- Job: passes magnetic flux from a steel housing to a sliding steel plunger, and centres the carrier of the rear bearing.
- Datum: the housing's shoulder, on which the front face lies; stations count rearward.
- Housing: 64 mm bore for 4.5 mm, then the groove of a snap ring that holds this part. The shoulder's bore is 62 mm.
- Plunger: 33 mm across, must never touch. Its rear end moves between stations 30.5 and 8.5.
- Pull shouldn't climb at the end of the outward travel, station 8.5.
- Bearing carrier: pilot bore 40 mm, 5.5 mm deep, with its face at station 4.5. Held by three M3 x 8 screws on a 51 mm circle, at 60°, 180° and 300° from the lead side; they reach 4 mm in.
- Lead side: a wire cradle 7.2 mm wide, 22.5 to 29.5 mm from the axis, rises to station 1.7. The coil's two enamelled wires bend into its sides, 9.5 mm across both, and reach station 1. A 6.9 mm rubber plug follows from 30.5 mm outward.
- Volume: 3,000 a year.

Flux must cross a sliding gap here, so the gap should be narrow and its face long. I turn the ring from mild steel with a 33.6 mm bore, 0.3 mm clear of the plunger all round.

The housing allows only 4.5 mm of thickness. A hub, 5 mm longer and 39.98 mm across, stretches the gap's face to 7.9 mm between its chamfers, and it fits the carrier's pilot bore with 0.02 mm of play. Its rear inner edge has a 1.3 mm bevel, just where the plunger's end arrives at full travel, which eases the pull there.

Rim, bore, hub and carrier face are cut in one chucking, because any runout between them eats the 0.3 mm. The rim is 64.06 mm, a press fit.

An 11.5 mm wide notch, open to the rim from 21.5 mm outward, passes the wire cradle with 2 mm a side, and the coil's wires beside it with 1 mm. Three holes are tapped M3 through the rim.

The model, in build123d:

```python
"""Flux ring."""

import math
from build123d import *

LEAD_IN = 0.5  # chamfer at the rim's front edge and the hub's rear edge
EDGE = 0.3  # broken edge
RING_SEAT_D = 64
ARMATURE_D = 33
RING_T, RING_GAP, RING_PRESS = 4.5, 0.3, 0.06
HUB_D, HUB_L, HUB_BEVEL = 40, 5, 1.3  # widens the gap face and centres the carrier; the bevel eases the pull at full stroke
NOTCH_W, NOTCH_X, NOTCH_R = 11.5, 21.5, 2.5  # passes over cradle and grommet
CARRIER_PLAY = 0.02
SCREWS = 3
SCREW_PCD = 51
SCREW_D = 3
SCREW_ANGLE = 60
RING_BORE = ARMATURE_D + 2 * RING_GAP


def half_section(*points):
    """Half of a turned piece's section, from (diameter, z) corners."""
    return Polygon(*[(d / 2, z) for d, z in points], align=None)


def corners(sketch, *points):
    """The corners of a half section at these (diameter, z)."""
    return [min(sketch.vertices(), key=lambda v: math.hypot(v.X - d / 2, v.Y - z)) for d, z in points]


outside, top = RING_SEAT_D + RING_PRESS, RING_T + HUB_L
with BuildPart() as ring:
    with BuildSketch(Plane.XZ) as body:
        half_section((RING_BORE, 0), (outside, 0), (outside, RING_T), (HUB_D - CARRIER_PLAY, RING_T), (HUB_D - CARRIER_PLAY, top), (RING_BORE, top))
        chamfer(corners(body, (outside, 0), (HUB_D - CARRIER_PLAY, top)), LEAD_IN)
        chamfer(corners(body, (RING_BORE, 0), (outside, RING_T)), EDGE)
        chamfer(corners(body, (RING_BORE, top)), HUB_BEVEL)
    revolve(axis=Axis.Z)
    with PolarLocations(SCREW_PCD / 2, SCREWS, SCREW_ANGLE):
        Hole(SCREW_D / 2)
    with BuildSketch():
        with Locations((NOTCH_X, 0)):
            RectangleRounded(outside, NOTCH_W, NOTCH_R, align=(Align.MIN, Align.CENTER))
    extrude(amount=RING_T, mode=Mode.SUBTRACT)

result = ring.part
```
